A cable harness leaves the side of a robot's turning head through a window. It needs a cover that leads it forward and up towards the arm. Positions are (x forward, z up) in mm on the head's flat side face.

- The window spans x −108 to 14 and z 210 to 258.
- M6 threads in the face: (−159, 265), (−121, 206), (32, 207), (−62, 267).
- The harness leaves at (68, 299), 29 mm out from the face, heading forward and 48° up.
- There it passes a split rubber grommet for a 36 mm hole with a 4.5 mm wide groove. Its inner lip is 44 across, and a tongue 24 wide reaches to the face.
- The harness, 20 across, is already laid when the cover goes on.
- A cable-tie mount needs an M4 thread at (−6, 260).
- Spatter and knocks; 800 a year.

Because the harness is laid first, the cover can't have a closed hole. The spout has a slot 24 mm wide from its bore to the rim, so the cover slips over the harness, and the grommet's tongue then shuts the slot.

Inside the mouth a rib with a 36 mm bore sits in the grommet's groove. Behind it the bore opens to 46 mm, which clears the 44 mm lip. The rib is no thicker than the drafted wall, 3.6 to 4.3 mm, so the 4.5 mm groove has 0.2 to 0.9 mm of play. The lip reaches 4 mm behind the rib and still holds the grommet.

A deep shell with a slanting, ribbed mouth suits sand casting in A356, with one core for the spout. 800 a year doesn't call for a die. Walls are 4 mm, with draft of 1° outside and 1.5° inside.

The cover stands 57 mm off the face. Four posts carry the M6 screws through its full depth, so tightening doesn't bend the shell, and the heads are sunk 6 mm. Only the rim is faced, and the holes are drilled.

CAD program (build123d, mm):

```python
"""Duct cover. x is forward and z up; the head's side face lies at y = -155, and the cover stands out from it toward -y."""

import functools
import math
from collections import namedtuple
from build123d import *

DRAFT = 1.5
STOCK = 3  # on cast faces that are machined
LEAD = 0.5  # lead-in chamfer of seats and spigots
PITCH = {3: 0.5, 4: 0.7, 5: 0.8, 6: 1, 8: 1.25, 10: 1.5, 12: 1.75, 16: 2}
CLEAR = {3: 3.4, 4: 4.5, 5: 5.5, 6: 6.6, 8: 9, 10: 11, 12: 13.5, 16: 18}
Flat = namedtuple("Flat", "name side level outline height")  # all within the outline comes off, down to the level
Bore = namedtuple("Bore", "name side level spots d depth fit", defaults=[False])  # fit: H7, with a lead-in
Drill = namedtuple("Drill", "name side level spots d depth")
Tap = namedtuple("Tap", "name side level spots d depth fine", defaults=[0])  # fine: the pitch, if it isn't the coarse one
Sink = namedtuple("Sink", "name side level spots d depth mouth")  # drilled, and countersunk at 90 degrees
Mouth = namedtuple("Mouth", "name side level spots d depth")  # the cone that leads an O-ring into a bore


def polar(r, angle, centre=(0, 0)):
    return centre[0] + r * math.cos(math.radians(angle)), centre[1] + r * math.sin(math.radians(angle))


def corners(u0, u1, v0, v1):
    return [(u0, v0), (u1, v0), (u1, v1), (u0, v1)]


def oblong(u0, u1, v0, v1, r):
    return [(u, v, r) for u, v in corners(u0 + r, u1 - r, v0 + r, v1 - r)]


def inset(outline, by):
    return [(u, v, r - by) for u, v, r in outline]


def band(outline):
    """Start, middle and end of the arc on which the band lies on each circle."""
    normals = []
    for (u0, v0, r0), (u1, v1, r1) in zip(outline, outline[1:] + outline[:1]):
        normals.append(math.degrees(math.atan2(v1 - v0, u1 - u0) - math.acos((r0 - r1) / math.hypot(u1 - u0, v1 - v0))))
    arcs = []
    for k, (u, v, r) in enumerate(outline):
        sweep = (normals[k] - normals[k - 1]) % 360 - 360 * (r < 0)
        arcs.append([polar(r, normals[k - 1] + f * sweep, (u, v)) for f in (0, 0.5, 1)])
    return arcs


RING_LEAD_ANGLE = 18
TRAY_SIDE = -155
DUCT = [(-159, 266, 10), (-137, 226, 30), (40, 208, 12), (76, 278, 10), (46, 306, 10), (26, 299, 14), (-58, 336, -60)]
DUCT_Y = -212
COVER_WALL = 4
DUCT_SCREWS = [(-159, 265), (-121, 206), (32, 207), (-62, 267)]
TIE_MOUNT = (-6, 260)
SLEEVE_BORE, SLEEVE_RISE, SLEEVE_SLOT = 46, 29, 24  # a slot from the bore to the rim lets a cover go over the laid harness
SLEEVE_RIB = (36, 4.5)  # bore of the rib in that mouth, and width of the grommet's groove that sits on it
SPOUT, SPOUT_Y, SPOUT_ANGLE = (68, 299), TRAY_SIDE - SLEEVE_RISE, 48


def way(side):
    return Vector(*[(1 if side[0] == "+" else -1) * (side[1] == a) for a in "XYZ"])


def spot(axis, level, at=(0, 0)):
    u, v = at[:2]
    return Vector({"X": (level, u, v), "Y": (u, level, v), "Z": (u, v, level)}[axis[-1]])


def seat(side, level, at=(0, 0), heading=0):
    """A place on a side of a piece: z points out of that side, x along the heading."""
    return Plane(spot(side, level, at), x_dir=spot(side, 0, polar(1, heading)), z_dir=way(side)).location


def rim(axis, level, outline):
    if len(outline) == 1:
        return Wire.make_circle(outline[0][2], Plane(seat("+" + axis[-1], level, outline[0], 17)))
    arcs = [[spot(axis, level, p) for p in arc] for arc in band(outline)]
    return Wire([e for a, b in zip(arcs, arcs[1:] + arcs[:1]) for e in (Edge.make_three_point_arc(*a), Edge.make_line(a[2], b[0]))])


def slab(axis, outline, start, end, draft=0, edge=0):
    """The outline extruded along an axis from start to end, narrowing by the draft, its far edge rounded."""
    if draft:
        far = inset(outline, abs(end - start) * math.tan(math.radians(draft)))
        solid = Solid.make_loft([rim(axis, start, outline), rim(axis, end, far)], ruled=True)
    else:
        solid = Solid.extrude(Face(rim(axis, start, outline)), spot(axis, end - start))
    if edge:
        top = solid.faces().sort_by(Axis((0, 0, 0), spot(axis, end - start)))[-1]
        solid = solid.fillet(edge, top.edges())
    return solid


def spun(profile):
    """A solid of revolution about z through points (d, z)."""
    points = [p for p, q in zip(profile, profile[1:] + profile[:1]) if p != q]
    return Solid.revolve(Face(Wire.make_polygon([(d / 2, 0, z) for d, z in points])), 360, Axis.Z)


def tap_drill(cut):
    """Diameter and depth of the hole under a thread."""
    pitch = cut.fine or PITCH[cut.d]
    return round(cut.d - pitch + 0.01, 1), cut.depth + 2 * pitch


def chips(cut):
    """The solids that one machined feature takes away."""
    if isinstance(cut, Flat):
        return [slab(cut.side, cut.outline, cut.level, cut.level + sum(way(cut.side)) * cut.height)]
    wall = [(cut.d, 0.2), (cut.d, -cut.depth)]
    if isinstance(cut, Tap):
        core, depth = tap_drill(cut)
        wall += [(core, -cut.depth), (core, -depth)]
    if isinstance(cut, Sink):
        wall[:1] = [(cut.mouth + 0.4, 0.2), (cut.d, (cut.d - cut.mouth) / 2)]
    if isinstance(cut, Mouth):
        wall[0] = (cut.d + 2 * (cut.depth + 0.2) * math.tan(math.radians(RING_LEAD_ANGLE)), 0.2)
    if isinstance(cut, Bore) and cut.fit:
        wall[:1] = [(cut.d + 2 * LEAD + 0.4, 0.2), (cut.d, -LEAD)]
    tool = spun([(0, 0.2), *wall, (0, wall[-1][1])])
    return [tool.moved(seat(cut.side, cut.level, at, 7)) for at in cut.spots]


def machine(cuts):
    """Takes machined features off the part that is being built."""
    for side in sorted({cut.side for cut in cuts}):
        add([chip for cut in cuts if cut.side == side for chip in chips(cut)], mode=Mode.SUBTRACT, clean=False)


def stepped(start, steps, inside=False, chamfer=LEAD):
    """Points (d, z) along steps (d, to z) of a turned face, each outer corner chamfered."""
    s, points, z = -1 if inside else 1, [], start
    for k, (d, end) in enumerate(steps):
        before = min(chamfer, s * (d - steps[k - 1][0]) / 2) if k else chamfer
        after = min(chamfer, s * (d - steps[k + 1][0]) / 2) if k + 1 < len(steps) else chamfer
        points += [(d - 2 * s * before, z), (d, z + before)] if before > 0 else [(d, z)]
        points += [(d, end - after), (d - 2 * s * after, end)] if after > 0 else [(d, end)]
        z = end
    return points


Round = namedtuple("Round", "outside inside")  # both as points (d, z), z rising


def turned(shape):
    inside = shape.inside or [(0, shape.outside[0][1]), (0, shape.outside[-1][1])]
    return spun(shape.outside + inside[::-1])


DUCT_GRIP = 51
DUCT_COVER_CUTS = [
    Flat("rim", "+Y", TRAY_SIDE, oblong(-215, 130, 150, 360, 35), STOCK + 1),
    Drill("screws", "+Y", TRAY_SIDE, DUCT_SCREWS, CLEAR[6], TRAY_SIDE - DUCT_Y + 1),
    Bore("screw heads", "-Y", DUCT_Y, DUCT_SCREWS, 11, TRAY_SIDE - DUCT_Y - DUCT_GRIP),
    Tap("tie mount", "-Y", DUCT_Y, [TIE_MOUNT], 4, COVER_WALL + 2)]


def sleeve_way(at, y, angle, depth):
    """A cover's bore for the harness, from its ribbed mouth inward, and the slot from it to the rim."""
    rib, wide = SLEEVE_RIB
    with BuildPart() as room:
        add(turned(Round(stepped(-10, [(SLEEVE_BORE + 4, 0), (rib, wide), (SLEEVE_BORE, depth)], chamfer=0), [])).moved(seat("+X", 0)))
        add(slab("X", oblong(0, SLEEVE_RISE + 2 * STOCK, -SLEEVE_SLOT / 2, SLEEVE_SLOT / 2, 1), -10, depth))
    return Pos(spot("Y", y, at)) * Rot(0, -angle, 0) * room.part


@functools.cache
def duct_cover_skin():
    return slab("Y", DUCT, TRAY_SIDE + STOCK, DUCT_Y, 1, 4)


@functools.cache
def duct_cover_rooms():
    with BuildPart() as room:
        add(slab("Y", inset(DUCT, COVER_WALL), TRAY_SIDE + STOCK + 1, DUCT_Y + COVER_WALL, DRAFT, 3))
        for at, to_wall in zip(DUCT_SCREWS, (150, 265, -20, 90)):  # screw bosses
            add(slab("Y", [(*at, 9.5), (*polar(14, to_wall, at), 14)], DUCT_Y, TRAY_SIDE + STOCK + 2, DRAFT), mode=Mode.SUBTRACT)
    return room.part, sleeve_way(SPOUT, SPOUT_Y, SPOUT_ANGLE + 180, 23)


skin = duct_cover_skin()
rooms = duct_cover_rooms()
cuts = DUCT_COVER_CUTS

with BuildPart() as piece:
    add(skin)
    for room in rooms:
        add(room, mode=Mode.SUBTRACT, clean=False)
    machine(cuts)

result = piece.part
```
